Please design the left brow, the piece of outer skin that closes the front left corner of a small drone's roof beside its nose grille. It carries nothing but the push of fingers. Outdoor use, dry. We need 100,000 a year, one per aircraft.

Datum: under the body's middle, x right, y ahead, z up, in mm. It sits on the frame's rim at z 52, which the camera's opening cuts away from x −22.1 to the centre line and beyond. The rim's corners are at (−27.5, 73) and (−36.3, 64), both with 9 mm radius. Behind it the roof shell ends on an arc of 68 mm radius about (0, 3.2). The grille's notch borders it from (−14.7, 71.7) to (−24, 74.2). Its surface continues the roof, about z 61 at (−26, 68). The roof shell offers a 3.6 mm boss at (−25, 60.5), cored for a 1.7 mm tapping screw from below, with its tip at z 53.1.

This is a visible skin with no load but fingers, so I mould it in ABS, which takes a good surface. It is hollowed from below, which leaves about 1 mm of skin. The hollow runs on into both ends, with 1 mm of wall left along notch, seam and rim. If it stopped at x −18.5 and −31.5, the ends beyond it would be solid, about 3 mm thick: beside a 1 mm skin they would sink, and it would show outside.

The only fixing on offer is the boss behind the seam, and between its tip and the rim there is 53.1 − 52 = 1.1 mm. A flat tongue of just that thickness, 6 mm wide, reaches back under the roof shell to y 57.7. It has a 1.9 mm hole for the screw, which draws it up against the boss, so no fixing shows outside.

The tongue alone doesn't hold the inner end, which hangs free over the camera's opening. A finger's 10 N at x −16 acts 6 mm inside the end of the frame's rim and twists the tongue with 60 N mm; 60 / (0.29 × 6 × 1.1²) = 28.5 MPa, and ABS yields in shear at about 23 MPa. So the rear edge is also cemented to the roof shell's edge, from the notch to x −22: that is 8 mm of 1 mm skin, on which 10 N is about 1.3 MPa. Both edges lean, which leaves about 0.3 mm between them at the skin, so I choose a two-part acrylic adhesive for ABS, which fills that gap; a thin solvent would not. The brow then can't be replaced without the roof shell.

The rear edge follows the shell's arc with 0.1 mm added to the radius and leans 0.7° so that it leaves the mould. Hollow, tongue and hole all lie along z, so the mould opens straight, without slides.

CAD program (build123d, mm):

```python
"""Left brow."""

import math
from functools import cache
from build123d import *

WALL = 1
SEAM_Z = 52
CLEAR_D = 1.9
RIM = [(27.5, 73, 9), (36.3, 64, 9), (37, 35, 25), (27.2, 8, 22), (26.8, -39.2, 7), (40.8, -52.3, 5), (40.8, -68.3, 6), (15, -78.3, 15)]
ROOF = [  # y, crown, spine edge (x, height), ridge (x, height), flank's middle, flank's edge, edge rounding
    (-78.3, 8.8, 14, 8.6, 15.2, 8.4, 8.2, 8.0, 5.5),
    (-75, 9.0, 14.2, 8.6, 15.4, 8.3, 7.3, 6.4, 5.5),
    (-66, 9.5, 14.5, 9.0, 15.7, 8.7, 5.7, 4.6, 4.2),
    (-54, 10.1, 15, 9.5, 16.2, 9.2, 5.9, 4.6, 3.6),
    (-38, 10.7, 15.5, 10.0, 16.7, 9.7, 7.7, 5.4, 3.4),
    (-5, 11.0, 16.2, 10.3, 17.5, 10.0, 8.2, 5.8, 3.4),
    (5, 10.7, 16.3, 10.2, 18.5, 10.1, 8.3, 6.0, 3.8),
    (17, 10.2, 16, 9.9, 22.2, 10.8, 8.7, 6.2, 4.6),
    (28, 9.7, 15.2, 9.5, 25.4, 11.3, 9.3, 6.6, 6),
    (42, 8.9, 13.8, 8.8, 27, 11.3, 10.2, 8.4, 7.5),
    (62, 7.4, 12, 7.4, 27.6, 10.2, 9.4, 8.2, 7.5),
    (68, 6.9, 12, 6.9, 26, 9.2, 8.9, 8.2, 6.5),
    (73, 6.5, 12, 6.5, 24, 7.6, 7.9, 8.0, 6),
]
NOTCH = [(11.6, 62.4, 3), (14.7, 71.7, 2), (24, 74.2, 0), (24, 77, 0)]
BROW_SEAM_Y, BROW_SEAM_R = 71.2, 68  # an arc about the centre line
BROW_SCREW = (25, 60.5)
TONGUE_REACH = 2.8


def whole(half):
    """An outline from its right half."""
    return [*half, *[(-x, y, r) for x, y, r in half[::-1]]]


def turns(corners):
    """Anticlockwise round an outline: each corner, the directions into and out of it, its turn and its radius."""
    if sum(a[0] * b[1] - b[0] * a[1] for a, b in zip(corners, corners[1:] + corners[:1])) < 0:
        corners = corners[::-1]
    points = [Vector(x, y) for x, y, _ in corners]
    for k, point in enumerate(points):
        into, out = (point - points[k - 1]).normalized(), (points[(k + 1) % len(points)] - point).normalized()
        yield point, into, out, math.atan2(into.cross(out).Z, into.dot(out)), corners[k][2]


def outline(corners, inset=0):
    """The face inside an outline of straights and arcs, drawn in by inset."""
    bends = []
    for point, into, out, turn, radius in turns(corners):
        inward = Vector(-(into + out).Y, (into + out).X).normalized()
        point += inward * (inset / math.cos(turn / 2))
        radius = radius and max(radius - math.copysign(1, turn) * inset, 0.3)
        reach = radius * abs(math.tan(turn / 2))
        bends.append((point - into * reach, into, point + out * reach, radius))
    edges = []
    for (_, _, last, _), (start, way, end, radius) in zip(bends[-1:] + bends, bends):
        edges.append(Edge.make_line(last, start))
        if radius:
            edges.append(Edge.make_tangent_arc(start, way, end))
    return Face(Wire(edges))


def oblong(x, y, width, length, radius=0):
    """The corners of a rectangle about x, y."""
    return [(x + i * width / 2, y + j * length / 2, radius) for i, j in ((-1, -1), (1, -1), (1, 1), (-1, 1))]


def prism(corners, z0, z1, draft=0.7, inset=0):
    """An outline drawn from z0 to z1, narrowing by its draft."""
    face, way = corners if isinstance(corners, Face) else outline(corners, inset), Vector(0, 0, abs(z1 - z0))
    solid = Solid.extrude_taper(face, way, draft) if draft else Solid.extrude(face, way)
    return Pos(0, 0, z0) * (solid if z1 > z0 else solid.mirror(Plane.XY))


def peg(at, d, z0, z1, draft=0.6):
    """A round boss or core pin, d across at z0 and narrowing toward z1."""
    length, base = abs(z1 - z0), Plane((at[0], at[1], z0), x_dir=(1, 0, 0), z_dir=(0, 0, z1 - z0))
    return Solid.make_cone(d / 2, d / 2 - length * math.tan(math.radians(draft)), length, base) if draft else Solid.make_cylinder(d / 2, length, base)


def blend(rows, at):
    """A row between the given ones, on smooth curves that never overshoot them."""
    k = min(max(sum(row[0] <= at for row in rows) - 1, 0), len(rows) - 2)
    step = rows[k + 1][0] - rows[k][0]
    t, values = (at - rows[k][0]) / step, []
    for i in range(1, len(rows[0])):
        rates = [(b[i] - a[i]) / (b[0] - a[0]) for a, b in zip(rows, rows[1:])]
        slopes = [rates[0], *(2 * p * q / (p + q) if p * q > 0 else 0 for p, q in zip(rates, rates[1:])), rates[-1]]
        values.append((1 + 2 * t) * (1 - t) ** 2 * rows[k][i] + t * t * (3 - 2 * t) * rows[k + 1][i] + step * t * (1 - t) * ((1 - t) * slopes[k] - t * slopes[k + 1]))
    return values


@cache
def canopy(inset=0):
    """The solid under the top shell's skin, or under a face inset from it: the roof of ROOF, rounded down to RIM all round.
    It is a quilt of tangent patches in five strips: the spine, and a scoop and a flank on each side."""
    rim, base = outline(whole(RIM), inset - 0.1).outer_wire(), SEAM_Z - 1

    def height(x, y, roof, rounding):
        left = 1 - min(max(rim.distance_to((x, y, 0)) - 0.001, 0) / (rounding - inset), 1)
        return base + (roof + 1 - 1.18 * inset) * math.sqrt(1 - left * left)

    def section(point):
        w, y, _ = point
        crown, spine_x, spine, ridge_x, ridge, middle, outer, rounding = blend(ROOF, y)
        spine_x, ridge_x = min(spine_x, 0.74 * w), min(ridge_x, 0.84 * w)
        flank = [(ridge_x + (w - ridge_x) * t, ridge * (1 - t) * (1 - 2 * t) + 4 * middle * t * (1 - t) + outer * t * (2 * t - 1))
                 for t in (1, 0.992, 0.965, 0.915, 0.84, 0.74, 0.61, 0.46, 0.3, 0.15, 0)]
        roof = [*flank, (ridge_x - 0.6 * (ridge_x - spine_x), spine + 0.25 * (ridge - spine)), (spine_x, spine), (0, 2 * crown - spine)]
        half = [Vector(x, y, height(x, y, z, rounding)) for x, z in roof]
        return half + [Vector(-p.X, p.Y, p.Z) for p in half[-2::-1]]

    stations = []  # along the rim from tail to nose
    for edge in sorted((e for e in rim.edges() if e.center().X > 1), key=lambda e: e.center().Y):
        spans, forward = math.ceil(edge.length / (5 if edge.geom_type == GeomType.CIRCLE else 9)), (edge @ 0).Y < (edge @ 1).Y
        stations += [(edge @ (k / spans if forward else 1 - k / spans), edge.length / spans) for k in range(spans)]
    stations.append((edge @ (1 if forward else 0), 0))
    rows, steps = [section(point) for point, _ in stations], [step for _, step in stations[:-1]]
    rates = [[(q - p) / step for p, q in zip(a, b)] for a, b, step in zip(rows, rows[1:], steps)]
    slopes = [rates[0], *([(p * h + q * g) / (g + h) for p, q in zip(a, b)] for a, b, g, h in zip(rates, rates[1:], steps, steps[1:])), rates[-1]]
    patches = []
    for k, step in enumerate(steps):
        net = [rows[k], [p + s * step / 3 for p, s in zip(rows[k], slopes[k])], [p - s * step / 3 for p, s in zip(rows[k + 1], slopes[k + 1])], rows[k + 1]]
        patches += [Face.make_bezier_surface([row[a:b + 1] for row in net]) for a, b in ((0, 10), (10, 12), (12, 14), (14, 16), (16, 26))]
    floor = Face(Wire([e for patch in patches for e in patch.edges() if max((e @ t).Z for t in (0, 0.5, 1)) < base + 1e-3]))
    return Solid(Shell([*patches, floor])).fix().split(Plane.XY.offset(SEAM_Z))


def notch(inset=0):
    """The gap between the brows, in which the grille lies."""
    return prism(whole(NOTCH), SEAM_Z + 10, SEAM_Z - 1, 1, inset - 0.1)


def behind_seam(gap, draft):
    """All behind the brows' seam, with gap added to its radius."""
    centre = (0, BROW_SEAM_Y - BROW_SEAM_R)
    arc = peg(centre, 2 * (BROW_SEAM_R + gap), SEAM_Z - 1, SEAM_Z + 13, draft)
    return arc.fuse(prism(oblong(0, -35, 100, 110), SEAM_Z - 1, SEAM_Z + 13, 0))


@cache
def make_right_brow():
    x, y = BROW_SCREW
    with BuildPart() as room:
        add(canopy(WALL))
        add(prism(oblong(25, 68, 30, 24), SEAM_Z - 1, SEAM_Z + 12), mode=Mode.INTERSECT)
        add([notch(-WALL), behind_seam(WALL + 0.1, -0.7)], mode=Mode.SUBTRACT)  # it runs into both ends, so that they don't sink
    with BuildPart() as brow:
        add(canopy())
        add(prism(oblong(25, 68, 30, 24), SEAM_Z - 1, SEAM_Z + 12, 0), mode=Mode.INTERSECT)
        add([notch(), behind_seam(0.1, -0.7), room.part], mode=Mode.SUBTRACT)
        # The tongue that a screw draws up against the shell's boss; cement along the seam holds the inner end
        add(prism([(x - 3, y - TONGUE_REACH, 2.5), (x + 3, y - TONGUE_REACH, 2.5), (x + 3, BROW_SEAM_Y - 5.3, 0), (x - 3, BROW_SEAM_Y - 2.9, 0)], SEAM_Z, SEAM_Z + 1.1, 0))
        add(peg(BROW_SCREW, CLEAR_D, SEAM_Z, SEAM_Z + 2, 0), mode=Mode.SUBTRACT)
    return brow.part


result = make_right_brow().mirror(Plane.YZ)
```
